Twelve motor coils end in 24 pins of 1 mm diameter, evenly spaced on a 72.6 mm circle with the first 7.5° from the outlet's centre line, and this part must join them into three phases and a star point at 5.1 A, each phase as two parallel pairs of coils in series. It rests on insulating posts 7.6 mm above the stator's face, inside a paper guard of 75.7 mm bore and round a 45 mm rotor that passes through it at assembly, with the next part 4.6 mm above the posts. Three phase wires must be soldered in the outlet, 48.5 mm from the shaft's axis, through a housing slot at least 15 mm wide; air there reaches about 100 °C, and 5,000 are needed a year.

Joining 24 pins by hand-laid wire invites mistakes, so a four-layer FR4 circuit board does it: one layer for each phase, with the links between its coils, and one for the star point. At 1.6 mm thick, it leaves 3 mm of the 4.6 mm above the posts.

The ring is 75.6 mm outside, just inside the paper guard, and 50 mm inside, which lets the 45 mm rotor pass at assembly with 2.5 mm all round. Pin holes are 1.25 mm, so 24 pins can enter together despite small errors in position.

A tab carries the phases out to the wires. It is 13.4 mm wide, leaving 0.8 mm a side in the slot, and ends 51.5 mm from the axis. Three 1.3 mm holes at 4.7 mm pitch take the wires, 3 mm inside the tab's end. The inside corners where the tab meets the ring have a 1 mm radius for the router.

The part in build123d (millimetres):

```python
"""Connection board. z = 0 is its underside, which rests on the posts 7.6 above the stator's face; Y points to the outlet."""

from build123d import *

TEETH = 12
PIN_CIRCLE = 72.6
PIN_TURN = 90 / TEETH  # from the middle of a tooth
BOARD_D, BOARD_T, BOARD_PIN_HOLE = (50, 75.6), 1.6, 1.25
TAB_W, TAB_TOP, TAB_R, TERMINAL_Y, TERMINAL_PITCH, TERMINAL_HOLE = 13.4, 51.5, 1, 48.5, 4.7, 1.3
TERMINAL_AT = [(k * TERMINAL_PITCH, TERMINAL_Y) for k in (-1, 0, 1)]  # U, V, W


def board_outline():
    with BuildSketch() as outline:
        Circle(BOARD_D[1] / 2)
        Rectangle(TAB_W, TAB_TOP, align=(Align.CENTER, Align.MIN))
        fillet([v for v in outline.vertices() if v.Y > BOARD_D[0] / 2], TAB_R)
        Circle(BOARD_D[0] / 2, mode=Mode.SUBTRACT)
    return outline.sketch


with BuildPart() as board:
    extrude(board_outline(), amount=BOARD_T)
    with PolarLocations(PIN_CIRCLE / 2, 2 * TEETH, PIN_TURN):
        Hole(BOARD_PIN_HOLE / 2)
    with Locations(*TERMINAL_AT):
        Hole(TERMINAL_HOLE / 2)

result = board.part
```
